Eight silicone tubes are stretched round the rotor of a peristaltic pump. Its shaft carries three discs, which hold six needles between them. Positions are along the axis, from the front face of the rear bearing.

- Two ball bearings, bore 6 mm and 5 mm wide, lie at -5 to 0 and at 94 to 99. Their inner rings must sit fast on the shaft, since the outer rings slide in their seats. The outer rings begin at 8.4 mm diameter.
- The discs have bores of 8.03 mm and M3 set screws at 6.5, 47 and 87.5. Their needle holes must line up.
- A coupling with a 6.04 mm bore reaches from the rear to -11 and takes 7 mm of shaft. Its set screw is at -14.5.
- The tubes pull sideways with up to 58 N in all. The motor gives at most 0.44 N m, at standstill, and runs at up to four turns a second.
- Reagent and ethanol may splash on it.
- 1,000 a year are needed.

All fits lie on one axis, so this is a lathe part, 117 mm long. I take stainless 303, which stands splashes and cuts easily.

Between the bearings the shaft is 8 mm thick. Even if all 58 N acted at the middle, it would bend by only 58 x 99³ / (48 x 193,000 x 201) = 0.03 mm, little beside a tube.

Both ends step down to 6.005 mm, a light press fit in the bearings. The steps are 94 mm apart and set the bearings' distance. At 8 mm they touch the inner rings only, as the outer rings begin at 8.4 mm. The rear end runs on to -18 and fills the coupling's 7 mm. Chamfers of 0.4 mm start the bearings straight.

Four flats, 5 mm long and 0.5 mm deep, take the set screws of discs and coupling. The screws cannot slip round on them, and their burrs stay below the round surface, so the discs still come off. All four flats face the same way, which lines up the needle holes of the three discs.

CAD program (OpenSCAD, mm):

```openscad
// Rotor shaft.

$fn = 96;
eps = 0.01;

SPAN = 94;
DISC_T = 7;
DISC_X = 3;
TIGHT = 0.005;
SHAFT_D = 8;
JOURNAL_D = 6;
FLAT = 0.5;
BEARING = [13, 5];
SHAFT_END = -18;
COUPLING_X = -34;
COUPLING_L = 23;
COUPLING_SCREWS = [COUPLING_X + 3.5, COUPLING_X + COUPLING_L - 3.5];
CHAMFER = 0.4;

// A block between the given limits.
module slab(x, y, z) {
    translate([x[0], y[0], z[0]])
        cube([x[1] - x[0], y[1] - y[0], z[1] - z[0]]);
}

// A cylinder from z[0] to z[1] with both ends chamfered by c.
module rod(d, z, c = 0) {
    r = d / 2;
    if (c > 0)
        rotate_extrude()
            polygon([
                [0, z[0]], [r - c, z[0]], [r, z[0] + c],
                [r, z[1] - c], [r - c, z[1]], [0, z[1]]
            ]);
    else
        translate([0, 0, z[0]])
            cylinder(d = d, h = z[1] - z[0]);
}

DISC_MIDDLES = [DISC_X + DISC_T / 2, SPAN / 2, SPAN - DISC_X - DISC_T / 2];
SHAFT_FLATS = concat([for (x = DISC_MIDDLES) [x, SHAFT_D]], [[COUPLING_SCREWS[1], JOURNAL_D]]);
FLAT_W = 5;
SEAT_D = JOURNAL_D + TIGHT;

module shaft() {
    difference() {
        union() {
            rod(SEAT_D, [SHAFT_END, SPAN + BEARING[1]], CHAMFER);
            rod(SHAFT_D, [0, SPAN]);
        }
        for (f = SHAFT_FLATS) {  // for the set screws
            z = f[0];
            d = f[1];
            slab([d / 2 - FLAT, d], [-d, d], [z - FLAT_W / 2, z + FLAT_W / 2]);
        }
    }
}

shaft();
```
